- Throttles liquid R134a between the filter drier and the evaporator of a bath cooler: about 0.6 g/s with a cold bath, from roughly 10 to 2 bar. The high side may reach 18 bar.
- Datum: the drier's outlet, a level bore of 2.1 mm facing backward, 11 mm above the base. It is 18 mm long and opens into a 6.5 mm bore.
- The evaporator's inlet, a 2.1 mm bore 8 mm long, faces down. It lies 63.5 mm right, 7 mm forward and 151.5 mm up, and opens into a 6.4 mm bore.
- Two tie points stand 47 and 87 mm behind the datum, in line with the drier, with seats 3 mm above the base.
- A panel is 24.5 mm to the left. To the right, the compressor's shell curves to about 10 mm from the drier's axis at 29 mm above the base.
- The compressor's discharge line, 6.35 mm thick, runs 14.5 mm to the left of the datum. From 14 mm forward and 71.5 mm up it slopes to 71 mm behind and 41.5 mm up, then rises to 131.5 mm and runs forward.
- The compressor shakes the base at 58 Hz.
- 2,000 a year.

A fixed throttle for a small sealed circuit needs no moving part, only a long narrow bore. This one is copper tube, 2 mm outside and 0.6 mm inside, 1.5 m long. That is estimated to pass the 0.6 g/s; a test on the charged circuit must settle the length.

- **Hank:** six and a half oval turns store 1.16 m of it. The ovals stand on edge, 82 mm long and 26 mm high, so the hank is only 18 mm wide and fits between compressor and panel.
- **Bends:** a radius of 12 mm is six diameters, which keeps the small bore open.
- **Ties:** the hank lies on both seats and is tied there. The rest rises freely to the evaporator and passes the discharge line with 3.5 mm to spare. Its natural frequency is estimated at 88 Hz, clear of the 58 Hz, and is to be tested.
- **Ends:** the tube goes 24 mm into the drier. There and at the evaporator it stands 6 mm past the end of the narrow bore, so braze cannot run into its mouth. If it went only 8 mm into the drier, it would end 10 mm short of the end of the narrow bore, where braze can run in and block it.

The model, in OpenSCAD:

```openscad
// Capillary. x points right, y forward and z up; the datum, the drier's outlet,
// lies at (DRIER_X, DRIER_Y, DRIER_Z).

$fn = 96;

T2 = 1.5;
FOOT_H = 6;
FLOOR = FOOT_H + T2;
CAPILLARY_D = 2;  // passes 0.6 g/s, as much as the compressor moves with the bath at -10 C
CAPILLARY_WALL = 0.7;
DRIER_X = -63.5;
DRIER_Y = -9;
DRIER_D = 16;
// as wound; the ties draw the turns together
HANK_Y = -76;
HANK_HALF = 40;
HANK_R = 12;
HANK_TURNS = 7;
HANK_PITCH = 2.4;
TIE_SEAT = 3;
DRIER_Z = FLOOR + TIE_SEAT + DRIER_D / 2;
HANK_Z = FLOOR + TIE_SEAT + CAPILLARY_D / 2;
HANK_W = HANK_PITCH * (HANK_TURNS - 1);
COIL_IN = -2;
TAIL_Z = 172;
SIDES = 64;  // facets around the tube

// Corners of an oval coil that rises at each half turn.
function coil(half, r, rise, bends) =
    let (width = sqrt(4 * r * r - rise * rise))
    [for (k = [0 : bends - 1], j = [0, 1])
        [half * pow(-1, k), width * ((k + j) % 2), rise * (k + j)]];

// The coil lies on its side and advances along -x.
HANK = [for (p = coil(HANK_HALF, HANK_R, HANK_PITCH / 2, 2 * HANK_TURNS - 1))
    [DRIER_X + HANK_W / 2 - p[2], HANK_Y - p[0], HANK_Z + p[1]]];
HANK_END = HANK[len(HANK) - 1];
CAPILLARY = concat(
    [[DRIER_X, DRIER_Y + 24, DRIER_Z],  // 6 past the drier's narrow bore, clear of the braze
     [DRIER_X, DRIER_Y - 9, DRIER_Z],
     [HANK[0][0], DRIER_Y - 23, HANK_Z]],
    HANK,
    [[HANK_END[0], -60, HANK_END[2]],
     [-68, -15, 130],
     [0, COIL_IN, TAIL_Z - 12],
     [0, COIL_IN, TAIL_Z + 12]]);  // its free end rings at 88 Hz, clear of the compressor's 58

function unit(v) = v / norm(v);

// v turned by angle a about the unit vector k.
function turn(v, k, a) =
    v * cos(a) + cross(k, v) * sin(a) + k * (k * v) * (1 - cos(a));

// Straights through the corners, joined by bends, as stations [centre, side, way].
function bends(c, r, here, side, i = 1) =
    let (u = unit(c[i] - c[i - 1]))
    i == len(c) - 1 ? [[c[i], side, u]] :
    let (
        v = unit(c[i + 1] - c[i]),
        k = unit(cross(u, v)),
        a = acos(u * v),
        back = r * tan(a / 2),
        start = c[i] - u * back,
        centre = start + r * cross(k, u),
        n = ceil(a / 360 * $fn),
        first = norm(start - here) > 0.001 ? 0 : 1
    )
    concat(
        [for (j = [first : n])
            let (t = a * j / n)
            [centre + turn(start - centre, k, t), turn(side, k, t), turn(u, k, t)]],
        bends(c, r, c[i] + v * back, turn(side, k, a), i + 1));

function route(corners, r) =
    let (
        way = unit(corners[1] - corners[0]),
        side = unit(cross(way, [0, 0, 1]))
    )
    concat([[corners[0], side, way]], bends(corners, r, corners[0], side));

// Point j of the outer (s = 0) or inner (s = 1) circle at station i.
function id(i, s, j) = (2 * i + s) * SIDES + j % SIDES;

module tube(corners, r, d, wall) {
    path = route(corners, r);
    last = len(path) - 1;
    points = [for (p = path, radius = [d / 2, d / 2 - wall])
        let (x = p[1], y = cross(p[2], p[1]))
        for (j = [0 : SIDES - 1])
            p[0] + radius * (x * cos(360 * j / SIDES) + y * sin(360 * j / SIDES))];
    outside = [for (i = [0 : last - 1], j = [0 : SIDES - 1])
        [id(i, 0, j), id(i + 1, 0, j), id(i + 1, 0, j + 1), id(i, 0, j + 1)]];
    bore = [for (i = [0 : last - 1], j = [0 : SIDES - 1])
        [id(i, 1, j), id(i, 1, j + 1), id(i + 1, 1, j + 1), id(i + 1, 1, j)]];
    start = [for (j = [0 : SIDES - 1])
        [id(0, 0, j), id(0, 0, j + 1), id(0, 1, j + 1), id(0, 1, j)]];
    end = [for (j = [0 : SIDES - 1])
        [id(last, 0, j), id(last, 1, j), id(last, 1, j + 1), id(last, 0, j + 1)]];
    polyhedron(
        points = points,
        faces = [for (q = concat(outside, bore, start, end), h = [1, 2])
            [q[0], q[h], q[h + 1]]],
        convexity = 10);
}

tube(CAPILLARY, HANK_R, CAPILLARY_D, CAPILLARY_WALL);
```
